Design the foot of a 500 ml filter funnel. It joins the bowl to the filter base and pinches the membrane. Heights are from the upper face of the base's 61 mm flange.

- **Base:** a centring curb, 53 mm across and 4.5 mm high.
- **Membrane:** 47 or 50 mm. Its top lies at 5.8 mm when clamped, on a support land 40 to 44 mm across with a gasket below. Full vacuum lowers it by about another 0.25 mm. The filter must stay open over 40 mm.
- **Clamp:** a fork with a 54 mm slot slides on from the side and presses down at 11.5 mm with 91 N. It stands 3 mm high there, and its stops seat on a 61 mm diameter.
- **Bowl:** 1 mm sheet, with a neck 53 mm outside that starts at 16 mm.

Back-rinsing can lift with 52 N. Samples are water or ethanol, residue must rinse off, and sterilising reaches 180 °C. Volume is 2,400 a year.

All the clamp's force should reach the membrane, so this flange must touch nothing else on its way down. Its underside stays 0.7 mm above the base. Full vacuum takes about 0.25 mm of that, and a gap remains.

It is turned from 316L bar, since every face is round and the sample touches it. A 53.2 mm recess centres it over the curb with 0.2 mm of play. The recess ends in a flat face at 5.8 mm, lapped after the bowl is welded on, because welding would distort it. On the 264 mm² land the pressure is 91/264 = 0.345 MPa.

The 40 mm bore opens at 45° to 51 mm, the bowl's inside diameter, so no ledge holds residue. The neck is thinned to 1 mm to match the sheet, and the weld fuses through. At 16 mm that weld lies 1.5 mm above the fork where it presses.

The rim is 61 mm across. A 1 mm chamfer on its top edge leads the fork on.

The part in build123d (millimetres):

```python
"""Funnel flange."""

from build123d import *

EDGE = 0.5
FLANGE_D = 61
CURB_D = 53
CURB_PLAY = 0.2
POCKET_Z = 0.4
OPEN_D = 40
SUPPORT_T = 3.5
MEMBRANE_T = 0.15
GASKET_T = 2
GASKET_SQUEEZE = 0.25
SUPPORT_Z = POCKET_Z + GASKET_T - GASKET_SQUEEZE
MEMBRANE_Z = SUPPORT_Z + SUPPORT_T
LAND_Z = MEMBRANE_Z + MEMBRANE_T
FLANGE_GAP, FLANGE_TOP, NECK_D, NECK_TOP = 0.7, 11.5, 53, 16
FLANGE_LEAD = 1  # this chamfer leads the fork on and clears its bends
SHEET, FLARE_FROM, FLARE_TO = 1, 7, 12.5
MOUTH_D = NECK_D - 2 * SHEET


def outline(corners, mirrored=False):
    """A sketch from (x, y) or rounded (x, y, radius) corners; mirrored: they are its half on one side of x."""
    corners = corners + [(x, -y, *radius) for x, y, *radius in corners[::-1]] * mirrored
    with BuildSketch() as shape:
        add(Face(Wire.make_polygon([corner[:2] for corner in corners])))
        for x, y, radius in [corner for corner in corners if len(corner) == 3]:
            fillet(shape.vertices().sort_by_distance((x, y, 0))[0], radius)
    return shape.sketch


REGISTER_D = CURB_D + CURB_PLAY
FLANGE_SEAT = [(REGISTER_D + 2 * EDGE, FLANGE_GAP), (REGISTER_D, FLANGE_GAP + EDGE), (REGISTER_D, LAND_Z), (OPEN_D, LAND_Z)]
FLANGE_BELOW = [(FLANGE_D - 2 * EDGE, FLANGE_GAP), (FLANGE_D, FLANGE_GAP + EDGE)]
FLANGE_ABOVE = [(NECK_D, NECK_TOP), (NECK_D, FLANGE_TOP), (FLANGE_D - 2 * FLANGE_LEAD, FLANGE_TOP), (FLANGE_D, FLANGE_TOP - FLANGE_LEAD)]
FLANGE_FLARE = [(MOUTH_D, NECK_TOP), (MOUTH_D, FLARE_TO), (OPEN_D, FLARE_FROM)]
corners = [*FLANGE_BELOW, *FLANGE_ABOVE[::-1], *FLANGE_FLARE, *FLANGE_SEAT[::-1]]

with BuildPart() as body:
    with BuildSketch(Plane.XZ):
        add(outline([(d / 2, *rest) for d, *rest in corners]))
    revolve(axis=Axis.Z)

result = body.part
```
